Design the hook that holds a centrifuge's lid shut while the rotor spins, turning on a fixed 2 mm steel pin in a space 6.7 mm wide. With the lid shut, its tongue hangs from 0.8 mm ahead of the pin's axis to 1.0 mm behind it, with a window 8.5 mm wide that spans 11.5 to 16 mm above the axis; the lid may rise 0.5 mm before it is held, and pulls with up to 11 N when someone lifts the machine by it. A button blade 1.6 mm thick stands at axis height, 9.6 mm ahead, and frees the lid by moving down 2.4 mm against a spring, 3.2 mm inside, that pushes up below it from 3 mm under the axis with 4.2 to 6.1 N; the descending tongue must also push the hook aside by itself, 10,000 machines a year, at 4 to 40 °C.

An L-shaped lever does both jobs: the hook stands above the pin and the arm points forward under the button. I mould it in acetal, which slides on the steel pin and the lid's tongue without grease. The profile is the same across its 6 mm width, so two halves form it, bore included.

The hook's square face lies 12 mm up and reaches 0.8 mm behind the axis, overlapping the tongue by 1.6 mm. The middle of that contact is right above the pin, so the lid's pull has no lever to turn the hook open. The button swings it about 15°, which moves the face 12 × sin 15° = 3.1 mm, enough to clear. A ramp above the face, 2.3 mm across and 3 mm high, lets the closing tongue push it aside.

The 2.5 mm stem stands ahead of the tongue, so 11 N bends it: 11 × 2.75 / (6 × 2.5² / 6) = 5 MPa, low for acetal. A spigot 2 mm long under the arm keeps the spring in place.

The model, in CadQuery:

```python
"""Latch. About its pivot: the hook stands above it, the arm points forward."""

import cadquery as cq

PIN_D = 2
CATCH_Z = 49.5
BUTTON_Y = -72.6
PIVOT_Y = -63
PIVOT_Z = 38
LATCH_W = 6
HOOK_PLAY = 0.5
ARM_T = 3
SPIGOT_D = 2.8

hook, reach = CATCH_Z + HOOK_PLAY - PIVOT_Z, BUTTON_Y - PIVOT_Y

side = (
    cq.Workplane("YZ")
    .polyline([(0, 0), (-1.5, 3.5), (-1.5, hook), (0.8, hook), (0.8, hook + 0.5), (-1.5, hook + 3.5), (-4, hook + 3.5),
               (-4, 0), (reach - 2.4, 0), (reach - 2.4, -ARM_T), (0, -ARM_T)])
    .close()
    .extrude(LATCH_W / 2, both=True)
    .edges("|X")
    .filter(lambda e: abs(e.Center().y + 4) < 0.01)
    .fillet(1)
)
boss = cq.Workplane("YZ").circle(ARM_T).extrude(LATCH_W / 2, both=True)
pin_hole = cq.Workplane("YZ").circle(PIN_D / 2 + 0.1).extrude(LATCH_W / 2, both=True)
spigot = cq.Workplane(
    obj=cq.Solid.makeCone(SPIGOT_D / 2, SPIGOT_D / 2 - 0.3, 2, cq.Vector(0, reach, -ARM_T), cq.Vector(0, 0, -1))
)

result = side.union(boss).cut(pin_hole).union(spigot)
```
